A welding robot stands on a four-legged steel frame on a concrete floor. Each leg ends in a foot that spreads its load and takes one floor anchor.

Requirements, measured from the leg's axis:
- The leg is a 70 mm square steel tube with a 4 mm wall and 6 mm corner radius. It need never come off.
- The anchor is M20, 72 mm outward in both directions, on the leg's diagonal.
- In a hard stop the anchor pulls with 3.3 kN.
- The foot may reach at most 148 mm outward from the leg's axis.
- Fitters handle it by hand.
- 2,000 are needed a year.

The foot has to join a tube to an anchor that stands off its corner, so it works as a short cantilever. A flat plate of S235 welds readily to the tube, and laser cutting gives outline and hole in one step.

The plate is 150 mm square and set off-centre under the leg. It reaches 103 mm outward, beyond the anchor, and 47 mm inward, which leaves a 12 mm ledge for the weld on the inner sides.

Thickness is 12 mm. The anchor stands 55 mm from the tube's rounded corner. Counting only a strip twice that wide, the stress is 3,300×55 / (110×12²/6) = 69 MPa, against a yield of 235.

The hole is 22 mm, the normal clearance for M20. The corners have an 8 mm radius, and tumbling takes the sharp edges off for the fitters' hands.

The model, in build123d:

```python
"""Pedestal foot. The origin is the middle of the plate's underside; the leg's axis stands at (-28, -28)."""

import math
from build123d import *

def way(side):
    return Vector(*[(1 if side[0] == "+" else -1) * (side[1] == name) for name in "XYZ"])


def spot(axis, level, at=(0, 0)):
    point = list(at)
    point.insert("XYZ".index(axis[-1]), level)
    return Vector(*point)


def polar(radius, angle, at=(0, 0)):
    return at[0] + radius * math.cos(math.radians(angle)), at[1] + radius * math.sin(math.radians(angle))


def panel(a0, a1, b0, b1, radius):
    """The four discs of a rectangle with round corners."""
    return [(a1 - radius, b1 - radius, radius), (a0 + radius, b1 - radius, radius), (a0 + radius, b0 + radius, radius), (a1 - radius, b0 + radius, radius)]


def hull(axis, level, discs, grow=0):
    """The flat outline that a band takes round discs (a, b, radius), listed anticlockwise."""
    discs = [(a, b, r + grow) for a, b, r in discs]
    if len(discs) == 1:
        return Face(Wire.make_circle(discs[0][2], Plane(spot(axis, level, discs[0][:2]), z_dir=way("+" + axis[-1]))))
    pairs = list(zip(discs, discs[1:] + discs[:1]))
    normals = [math.degrees(math.atan2(q[1] - p[1], q[0] - p[0]) - math.acos((p[2] - q[2]) / math.dist(p[:2], q[:2]))) for p, q in pairs]
    on = lambda disc, angle: spot(axis, level, polar(disc[2], angle, disc))
    edges = []
    for k, (p, q) in enumerate(pairs):
        sweep = (normals[k] - normals[k - 1]) % 360
        edges += [Edge.make_three_point_arc(*(on(p, normals[k] - sweep * f) for f in (1, 0.5, 0))), Edge.make_line(on(p, normals[k]), on(q, normals[k]))]
    return Face(Wire(edges))


SHOE = 150
SHOE_THICKNESS = 12
ANCHOR_HOLE = 22
ANCHOR_AT = (44, 44)
SHOE_OUTLINE = panel(-SHOE / 2, SHOE / 2, -SHOE / 2, SHOE / 2, 8)

with BuildPart() as foot:
    extrude(hull("Z", 0, SHOE_OUTLINE), SHOE_THICKNESS, (0, 0, 1))
    with Locations(ANCHOR_AT):
        Hole(ANCHOR_HOLE / 2)

result = foot.part
```
